Hot R134a gas has to get from a compressor to its condenser. The compressor rocks on rubber mounts and the condenser is fixed, so the line must give without tiring at its joints.

Positions are (x, y) from the cabinet's centre, heights from the counter. Both ends are upright copper sockets that open upwards, 6.1 mm in bore and 8 mm deep, with their seats at height 187. The compressor's is at (−10,100) and the condenser's at (−85,5). The compressor's top is at 172. A steel deck closes the space at 257. An 8 mm suction line crosses at height 187 along y 48, and upright pipes stand at (−86,40), (−64,48) and (−64,86). A 90 mm motor hangs from the deck at (41,−67). Quantity: 1,500 a year.

The sockets are only about 120 mm apart in plan, and a direct pipe would be short and stiff. I take the long way round to gain flexibility.

The pipe is copper, 6 × 0.8 mm, which brazes readily into the copper sockets. It rises 40 mm to height 227, runs 90 mm right, 95 mm forward and 165 mm left, and drops into the condenser. That makes about 400 mm of pipe, so a small movement of the compressor is spread over three long level runs.

All four bends have a 19 mm centre-line radius, over three diameters, so one bending tool makes the whole part without flattening it. At height 227 the pipe passes 33 mm above the suction line and 27 mm under the deck, face to face, which leaves room for the rocking.

The part in OpenSCAD (millimetres):

```openscad
// Discharge pipe.

$fn = 96;
eps = 0.01;

PANEL = 1;
FOOT_L = 24;
FOOT_H = FOOT_L + PANEL;
TUB_R = 15;
CONDENSER_AT = [-85, -40];
PIPE_D = 6;
PIPE_WALL = 0.8;
BRAZE_Z = FOOT_H + 162;
COIL_R = TUB_R + PANEL + PIPE_D / 2;
HOT_GAS_OUT = [-10, 100];
HOT_GAS_IN = [CONDENSER_AT[0], 5];
HOT_GAS_X = 80;
HOT_GAS_Z = BRAZE_Z + 40;
HOT_GAS_LOOP = [HOT_GAS_OUT, [HOT_GAS_X, HOT_GAS_OUT[1]], [HOT_GAS_X, HOT_GAS_IN[1]], HOT_GAS_IN];
DISCHARGE_PATH = [
    [HOT_GAS_OUT[0], HOT_GAS_OUT[1], BRAZE_Z],
    for (p = HOT_GAS_LOOP) [p[0], p[1], HOT_GAS_Z],
    [HOT_GAS_IN[0], HOT_GAS_IN[1], BRAZE_Z]
];

function direction(a, b) = (b - a) / norm(b - a);

// Straight run from a to b, shortened by the given trim at each end
module leg(a, b, r, trim_a, trim_b) {
    way = direction(a, b);
    translate(a + way * trim_a)
        rotate([0, acos(way[2]), atan2(way[1], way[0])])
            cylinder(r = r, h = norm(b - a) - trim_a - trim_b);
}

// Quarter bend that rounds the corner between two square runs
module bend(before, corner, after, r) {
    way = direction(before, corner);
    out = direction(corner, after);
    side = cross(way, out);
    centre = corner + (out - way) * COIL_R;
    multmatrix([
        [-out[0], way[0], side[0], centre[0]],
        [-out[1], way[1], side[1], centre[1]],
        [-out[2], way[2], side[2], centre[2]],
        [0, 0, 0, 1]
    ])
        rotate_extrude(angle = 90)
            translate([COIL_R, 0])
                circle(r = r);
}

// Solid rod along the path, running past both open ends by extra
module rod(path, r, extra = 0) {
    last = len(path) - 1;
    for (i = [0 : last - 1])
        leg(path[i], path[i + 1], r,
            i == 0 ? -extra : COIL_R - eps,
            i == last - 1 ? -extra : COIL_R - eps);
    for (i = [1 : last - 1])
        bend(path[i - 1], path[i], path[i + 1], r);
}

difference() {
    rod(DISCHARGE_PATH, PIPE_D / 2);
    rod(DISCHARGE_PATH, PIPE_D / 2 - PIPE_WALL, eps);
}
```
